Two compression springs side by side help to carry a robot's weight. A rope between them pulls on a sliding piece, which passes the pull to both. That piece is needed, eight a year. The datum is the face on which the springs bear.

- Slides on two aluminium tubes, 14.29 mm across and 28 mm apart, without lubrication.
- Springs: 20 mm outside, 16 mm inside, round the tubes.
- The rope comes from the springs' side, midway between the tubes. It ends in an M3 stud, 10 mm long, that starts at the datum face and takes an M3 washer and lock nut, together 4.5 mm high.
- Pull: up to 307 N, of which 276 N is held for hours.
- Stroke: 55 mm as the leg swings, in a channel 51 mm wide whose floor lies 14 mm below the tubes' axes.
- Indoors, dry.

Dry sliding on aluminium tubes settles the material: acetal runs on them without grease and won't score them. At eight a year it is milled from plate, with both guide bores cut in one set-up so that it can't bind.

The outline follows the springs: two 20 mm round ends on 28 mm centres, 48 mm long overall, so each spring has a full seat. The bores are 14.5 mm, about 0.2 mm loose. Since the rope pulls midway between equal springs, there is little tilt, and 10 mm of thickness guides well enough.

A pocket 10 mm wide and 5 mm deep in the back takes washer and nut. Without it, the 10 mm stud would end flush with the back and the nut could not go on. The washer presses on the acetal with 307 N / 29.4 mm² = 10.4 MPa, and bending at the middle is about 11 MPa. Both are modest for a load held for hours.

The part in CadQuery (millimetres):

```python
"""Crosshead. Slides on the guide tubes; the springs bear on z = 0."""

import cadquery as cq

CLEARANCE = {2: 2.4, 2.5: 2.9, 3: 3.4, 4: 4.5}
SPRING_Y = 14
SPRING_D = 20
GUIDE_BORE = 14.5
CROSSHEAD_T = 10
NUT_POCKET = 5

crosshead = (
    cq.Workplane("XY")
    .slot2D(2 * SPRING_Y + SPRING_D, SPRING_D)
    .extrude(-CROSSHEAD_T)
)
guide_bores = (
    cq.Workplane("XY")
    .pushPoints([(SPRING_Y, 0), (-SPRING_Y, 0)])
    .circle(GUIDE_BORE / 2)
    .extrude(-CROSSHEAD_T)
)
screw_hole = cq.Workplane("XY").circle(CLEARANCE[3] / 2).extrude(-CROSSHEAD_T)
nut_pocket = (
    cq.Workplane("XY", origin=(0, 0, -CROSSHEAD_T))
    .circle(10 / 2)
    .extrude(NUT_POCKET)
)

result = crosshead.cut(guide_bores).cut(screw_hole).cut(nut_pocket)
```
